Design the arm that carries one motor of a quadcopter. Four per frame, 4,000 a year, and any arm must fit any corner.

Datum: the outer clamp screw. The root line runs inboard from it through the inner screw, 12 mm away. Both are M3. Two flat plates, 5.0 mm apart, clamp the root.

- Motor axis: 82.5 mm outboard, 4° to one side of the root line or, in the second layout, 4° to the other.
- The frame's centre line crosses the root line 26.0 mm inboard, at 54°. The opposite arm lies beyond it.
- A 5.7 mm screw head between the plates: 13.3 mm inboard, 8.55 mm to one side.
- Motor: 28 mm across, four M3 on a 16 mm circle, 9 mm shaft boss.

Thrust is 15 N, square to the plates, and the motor may rise 0.6 mm. Motor leads run along the arm. Head-on crashes should spare the motor.

Turning the arm over swaps the 4° from one side to the other, so one flat shape gives both layouts. Both faces are therefore chamfered alike, and both clamp holes have lead-ins on each face.

The plates set 5 mm of thickness. Carbon/epoxy of 50 GPa, routed with the weave along the shank, rises 0.51 mm from a rigid root, even if the narrowest section, 10.8 mm wide, ran the full 82.5 mm.

The root is a tongue 10.8 mm wide. It clears the screw head by 8.55 − 5.4 − 2.85 = 0.3 mm on either side. Its pointed end has flanks at 54°, so one lies 0.05 mm short of the centre line whichever face is up.

The motor pad is 23.8 mm wide with a 9.5 mm bore. Beyond it a pierced tip reaches 26 mm past the motor axis, 12 mm further than the motor. Small spurs on the shank keep taped leads from sliding.

The model, in CadQuery:

```python
"""Arm."""

from math import cos, radians, sin, tan
import cadquery as cq

ARM_T = 5
EDGE = 0.5  # chamfer of the outline and of the clamp holes, on both faces
PLAY = 0.1
POST_X = 21
ARM_ANGLE = 40  # true X
ROOT_ANGLE = 36  # the line through an arm's two screws; turned over about it, the arm stands at 32 (squashed X)
ROOT_PITCH = 12
ARM_L = 82.5
MOTOR_PCD, MOTOR_HOLE_D, MOTOR_BORE = 16, 3.1, 9.5  # motor face: 4 x M3 on a 16 mm circle
ROOT_HOLE_D = 3.1
SHANK_HALF, ROOT_HALF, PAD_HALF = 5.4, 8.3, 11.9
SPUR_X, SPUR_FOOT, SPUR_TIP = -48, 2.9, 8.4
ARM_SIDE = [(SPUR_X - SPUR_FOOT, SHANK_HALF - 0.1, 4), (SPUR_X, SPUR_TIP, 0.8), (SPUR_X + SPUR_FOOT, SHANK_HALF, 4), (-19.3, SHANK_HALF, 30),
            (-7, PAD_HALF, 5), (-4.2, PAD_HALF, 1.5), (0, 7.4, 4), (4.3, PAD_HALF, 1.5), (8.3, PAD_HALF, 20), (18, 8.7, 25), (32, 0, 6.6)]  # from the motor axis
GUARD_WINDOW = [(11, -6.1, 1.8), (21.8, 0, 1.5), (11, 6.1, 1.8)]  # from the motor axis
TONGUE_HALF, TONGUE_NECK, ROOT_SHOULDER = 5.4, -8, -3


def profile(corners):
    """The closed wire through corners (x, y, radius)."""
    points = [cq.Vector(x, y) for x, y, _ in corners]
    wire = cq.Workplane("XY")
    for i, (_, _, radius) in enumerate(corners):
        corner = points[i]
        back = (points[i - 1] - corner).normalized()
        ahead = (points[(i + 1) % len(points)] - corner).normalized()
        half = back.getAngle(ahead) / 2
        start = corner + back * (radius / tan(half))
        middle = corner + (back + ahead).normalized() * (radius / sin(half) - radius)
        end = corner + ahead * (radius / tan(half))
        wire = wire.lineTo(start.x, start.y) if i else wire.moveTo(start.x, start.y)
        wire = wire.threePointArc((middle.x, middle.y), (end.x, end.y))
    return wire.close()


def from_root(along, across, radius=0):
    """A point of the arm, measured along and across the line through its two screws."""
    skew = radians(ROOT_ANGLE - ARM_ANGLE)
    return along * cos(skew) - across * sin(skew), along * sin(skew) + across * cos(skew), radius


def mouths(part, d):
    """The rims of the holes of diameter d."""
    return part.edges("%CIRCLE").filter(lambda e: e.IsClosed() and abs(2 * e.radius() - d) < 0.01)


# One flank of the tongue's point meets the neighbouring arm within 0.1 on the centre line, whichever face is up.
point = -(POST_X - PLAY / 2) / cos(radians(ROOT_ANGLE))
flank = point + TONGUE_HALF * tan(radians(ROOT_ANGLE))
tongue = [(TONGUE_NECK, TONGUE_HALF, 3), (flank, TONGUE_HALF, 1), (point, 0, 1), (flank, -TONGUE_HALF, 1), (TONGUE_NECK, -TONGUE_HALF, 3)]
side = [(ROOT_SHOULDER, ROOT_HALF, 3), *((ARM_L + x, y, r) for x, y, r in ARM_SIDE)]
outline = [*(from_root(*corner) for corner in tongue), *((x, -y, r) for x, y, r in side if y), *reversed(side)]

arm = profile(outline).extrude(ARM_T).faces("|Z").edges().chamfer(EDGE)
screws = [(0, 0), from_root(-ROOT_PITCH, 0)[:2]]
arm = arm.cut(cq.Workplane("XY").pushPoints(screws).circle(ROOT_HOLE_D / 2).extrude(ARM_T))
arm = mouths(arm, ROOT_HOLE_D).chamfer(EDGE)  # the screws draw the arm into line

motor = cq.Workplane("XY", origin=(ARM_L, 0, 0))
arm = (
    arm.cut(motor.circle(MOTOR_BORE / 2).extrude(ARM_T))
    .cut(motor.polarArray(MOTOR_PCD / 2, 45, 360, 4).circle(MOTOR_HOLE_D / 2).extrude(ARM_T))
    .cut(profile(GUARD_WINDOW).extrude(ARM_T).translate((ARM_L, 0, 0)))
)

result = arm
```
